- Closes the underside of a robot arm's foot, so that dust and splashes stay away from the supply leads inside.
- Datum: the foot's mounting face, which stands flat on a closed steel top. Nothing may reach this face.
- The foot has a round recess, 156 mm across and 6 mm deep. A step in its floor, 154 mm across and 1.4 mm deeper, holds a 2 mm foam gasket with a 139 mm bore.
- Six M3 threads lie in the step's floor on a 148 mm circle, the first at 15°, then every 60°.
- Load: only the squeezed foam. IP54, indoors.
- 400 a year.

The cover carries nothing but the foam's pressure, so a flat disc is enough. I laser cut it from 2 mm 5052 aluminium sheet, which needs no tool and doesn't rust.

The thickness follows from the recess. On the 6 mm deep ledge, a 2 mm sheet and a 3 mm M3 cap head use 5 mm and leave 1 mm above the stand. A 3 mm sheet would bring the heads level with the mounting face.

The disc is 155.4 mm across. It drops into the 156 mm recess with 0.3 mm all round and still overlaps the ledge outside the 154 mm step. It stops there on metal, with the foam squeezed from 2 to 1.4 mm. The six 3.4 mm holes leave 2 mm of sheet to the edge.

The model, in CadQuery:

```python
"""Foot cover. z = 0 lies on the foot's ledge, 6 mm above the mounting face, and z points down toward that face."""

import math
import cadquery as cq

EDGE = 0.3
CLEAR = {2: 2.4, 2.5: 2.9, 3: 3.4, 4: 4.5, 5: 5.5, 6: 6.6, 8: 9}
COVER_D = 156
COVER = 2
COVER_CIRCLE = 148
COVER_SCREWS = range(15, 360, 60)


def around(d, angles):
    return [(d / 2 * math.cos(math.radians(a)), d / 2 * math.sin(math.radians(a))) for a in angles]


cover = (
    cq.Workplane("XY")
    .circle(COVER_D / 2 - EDGE)
    .pushPoints(around(COVER_CIRCLE, COVER_SCREWS))
    .circle(CLEAR[3] / 2)
    .extrude(COVER)
)

result = cover
```
